A toothed belt drives the hollow input shaft of the reducer in a robot's waist. Please design the wheel on that shaft. The datum is the shaft's end face, on its axis; distances count away from the reducer.

- Shaft end: 54 mm outside, 36 mm bore, six M4 threads 6.5 mm deep on a 45 mm circle.
- A cable tube, 34 mm outside, runs through the bore and must stay untouched.
- Belt: HTD 5M, 15 mm wide, its middle at +5.5 mm.
- The motor's wheel has 40 teeth and flanges on both sides; its axis is 77.2 mm away. Yours turns 1.2 times slower.
- The reducer's housing, 115 mm across, starts at −7 mm.

Peak torque at this wheel is 8.6 N m, top speed 3,680 rpm. It runs in a closed, dry room. We need 800 a year.

A 1.2 reduction from 40 teeth gives 48 teeth, a pitch diameter of 76.4 mm. The teeth are 17 mm long, 1 mm more than the belt on each side. The motor's wheel already guides the belt, so this one has no flanges and its tooth gaps can be milled straight through.

To put the belt's middle at +5.5 mm, the wheel reaches 3 mm back over the shaft. That overlap is a 54 mm recess, which centres the wheel and still leaves 4 mm to the housing. The bore carries on at 36 mm, so the tube keeps its 1 mm gap.

Six M4 screws pass through a 14 mm web. At about 4 kN each and a friction of 0.1 they grip 6 × 4,000 × 0.1 × 0.0225 = 54 N m, against 8.6. The belt pulls 8.6 / 0.0382 = 225 N.

I turn and drill it from 7075-T6, light for a part that keeps reversing, then mill the teeth.

CAD program (CadQuery, mm):

```python
"""J1 pulley, the wheel on the reducer's input shaft. z = 0 is the shaft's end face, and z points into the reducer: the brief's +5.5 mm is z = -5.5 here."""

import math
import cadquery as cq

# HTD 5M teeth
pitch, line, depth, groove, tip_radius = 5, 0.57, 2.16, 3.3, 0.43
width, driven = 15, 48
PULLEY_RECESS = 3

# the reducer's input
bore, in_d, in_circle = 36, 54, 45
CLEAR = 4.5

pitch_radius = driven * pitch / math.tau
rim = pitch_radius - line
back = PULLEY_RECESS - width - 2


def groove_flank():
    """One side of a tooth gap on the x axis: the centres of its root's arc and of the rounded tip that this runs into."""
    root, reach, apart = rim - depth + groove / 2, rim - tip_radius, groove / 2 + tip_radius
    x = (root ** 2 + reach ** 2 - apart ** 2) / (2 * root)
    return cq.Vector(root, 0), cq.Vector(x, math.sqrt(reach ** 2 - x ** 2))


def at(point, turn, side=1):
    """A point of the tooth gap, on either side of its axis, turned about the pulley's centre."""
    x, y = point.x, side * point.y
    return (x * math.cos(turn) - y * math.sin(turn), x * math.sin(turn) + y * math.cos(turn))


root, tip = groove_flank()
waist = root + (tip - root).normalized() * (groove / 2)
crest = tip + tip.normalized() * tip_radius
shoulder = tip + (waist + crest - tip * 2).normalized() * tip_radius
bottom = root - cq.Vector(groove / 2, 0)
land = cq.Vector(rim, 0)

step = math.tau / driven
outline = cq.Workplane("XY", origin=(0, 0, back)).moveTo(*at(crest, 0, -1))
for k in range(driven):
    turn = k * step
    outline = (
        outline
        .threePointArc(at(shoulder, turn, -1), at(waist, turn, -1))
        .threePointArc(at(bottom, turn), at(waist, turn))
        .threePointArc(at(shoulder, turn), at(crest, turn))
        .threePointArc(at(land, turn + step / 2), at(crest, turn + step, -1))
    )

result = (
    outline.close().extrude(PULLEY_RECESS - back)
    # bore and pilot recess
    .faces(">Z").workplane(origin=(0, 0, 0))
    .cboreHole(bore, in_d, PULLEY_RECESS)
    .faces(">Z").edges().filter(lambda e: abs(e.radius() - in_d / 2) < 0.01)
    .chamfer(0.4)
    # screw holes
    .faces("<Z").workplane(origin=(0, 0, 0))
    .polarArray(in_circle / 2, 0, 360, 6)
    .hole(CLEAR)
)
```
